- Packs metal chips along a channel into a round chamber under a press's punch, then stays forward as part of the chamber's wall while the punch comes down.
- Datum: punch axis and channel floor.
- Channel: 122 mm wide, 152.4 mm high, its straight walls running right up to the axis. The far half of the chamber is a 122 mm bore; the punch is 119.8 mm.
- Chips enter from the side, 485 to 787 mm behind the axis, while the piece is back.
- Drive: a cylinder with 800 mm stroke and 201 kN. Its rod has an M36 x 2 stud, 40 mm long, 76 mm above the floor. The stud's 70 mm shoulder washer is 1150 mm behind the axis when back, and 350 mm when forward.
- Abrasive, wet chips.
- 40 a year.

The nose has to be hollow, as a flat one would leave the chamber open-sided or stand in the punch's way. It is milled to the chamber's 122 mm circle, which falls on the punch's axis when the pusher is forward. The punch then passes with 1.1 mm to spare.

Carried on to the axis, the hollow would end in knife edges. The nose stops 35 mm short, where the lips are still 10 mm thick. The price is a small pocket at each side of the chamber.

From there to the rod's washer is 315 mm, the pusher's length. That is over two and a half times its width, so it runs straight. Drawn back, it clears the chip opening by 48 mm.

At 120 x 151.4 mm it has 1 mm a side and 1 mm above. Pressure on the nose is about 11 MPa.

Wear steel of 450 HB resists the chips without heat treatment. It is flame-cut, ground to height and milled, with one M36 thread in the rear.

The part in CadQuery (millimetres):

```python
"""Feed pusher.

The origin is on the channel floor, midway between the tips of the nose. +X points
forward; with the pusher forward, the punch's axis is at x = 35.
"""

import cadquery as cq

T152 = 152.4
PITCH = {6: 1, 8: 1.25, 10: 1.5, 12: 1.75, 16: 2, 20: 2.5, 33.25: 2.309, 36: 2}
CORE = {m: round(m - pitch, 1 if m < 25 else 0) for m, pitch in PITCH.items()}
CHANNEL = 122
PUSHER_L = 315
PUSHER_LIP = 35
PUSHER_W = CHANNEL - 2
PUSHER_H = T152 - 1
ROD_M = 36
ROD_STUD = 40


def tap(m, depth, origin):
    """Tapped blind hole running along +X from origin, with its drill point."""
    core = CORE[m]
    core_depth = depth + 3 * PITCH[m]
    return (
        cq.Workplane("XY", origin=origin)
        .polyline([
            (0, 0),
            (0, m / 2),
            (depth, m / 2),
            (depth, core / 2),
            (core_depth, core / 2),
            (core_depth + 0.3 * core, 0),
        ])
        .close()
        .revolve(360, (0, 0, 0), (1, 0, 0))
    )


channel = (
    cq.Workplane("XY")
    .center(PUSHER_LIP, 0)
    .circle(CHANNEL / 2)
    .extrude(PUSHER_H)
)

pusher = (
    cq.Workplane("XY")
    .center(-PUSHER_L / 2, 0)
    .rect(PUSHER_L, PUSHER_W)
    .extrude(PUSHER_H)
    .cut(channel)
    .cut(tap(ROD_M, ROD_STUD + 5, (-PUSHER_L, 0, T152 / 2)))
)

result = pusher
```
